A vibrating feeder bowl has a double bottom: a 2 mm stainless floor on top and a 4 mm stainless plate 17 mm below it. Four M12 bolts go down through both and hold the bowl on its drive. One stands in the middle and three on an 80 mm radius.

We need a spacer at each bolt, so that tightening doesn't dish the floor. Both sheets have 13.5 mm holes there, and a washer of 19.5 mm lies on the floor under the bolt's head. Allow for 25 kN of bolt load, and for shaking at 50 Hz, day in, day out.

The spacer will be welded into the bowl. Four a bowl make 240 a year.

The gap sets the length, 17 mm, and the bolt sets the bore: 13 mm clears an M12 and lines up with the sheets' holes.

The outside is free. At 30 mm it is well over the washer's 19.5, so the thin floor is backed all round and can't bend under the bolt's head. Between the chamfers each end has 507 mm² of face. The bolt's 25 kN makes 49 MPa if it spreads over all of that, and about 160 MPa under the washer, still below what 304 stands. The joint therefore settles little, and the bolt keeps its tension under the shaking.

It is the same stainless steel as the sheets, so it welds to them cleanly. Making it is simple: bar is drilled, chamfered by 0.5 mm and parted off.

CAD program (build123d, mm):

```python
"""Bowl hub."""

from build123d import *

BASE_Z = 894
FEEDER_BASE_T = 36
BASE_TOP = BASE_Z + FEEDER_BASE_T
LEAF_RISE = 132
TABLE_Z, TABLE_T = BASE_TOP + LEAF_RISE, 20
BOWL_Z = TABLE_Z + TABLE_T
BOWL_FLOOR = 1103
LEAD = 0.5  # lead-in chamfer


def turned(*profile, arc=360, start=0, mode=Mode.ADD):
    """A half section of (radius, z) points, revolved about z."""
    with BuildSketch(Plane.XZ.rotated((0, 0, start))) as section:
        Polygon(*profile, align=None)
    revolve(section.sketch, Axis.Z, arc, mode=mode)


def sleeve(outside, bore, length, z=0, edge=LEAD):
    r, b, top = outside / 2, bore / 2, z + length
    inner = [(b + edge, top), (b, top - edge), (b, z + edge), (b + edge, z)] if bore else [(0, top), (0, z)]
    turned((r - edge, z), (r, z + edge), (r, top - edge), (r - edge, top), *inner)


with BuildPart() as hub:
    sleeve(30, 13, BOWL_FLOOR - BOWL_Z - 4)

result = hub.part
```
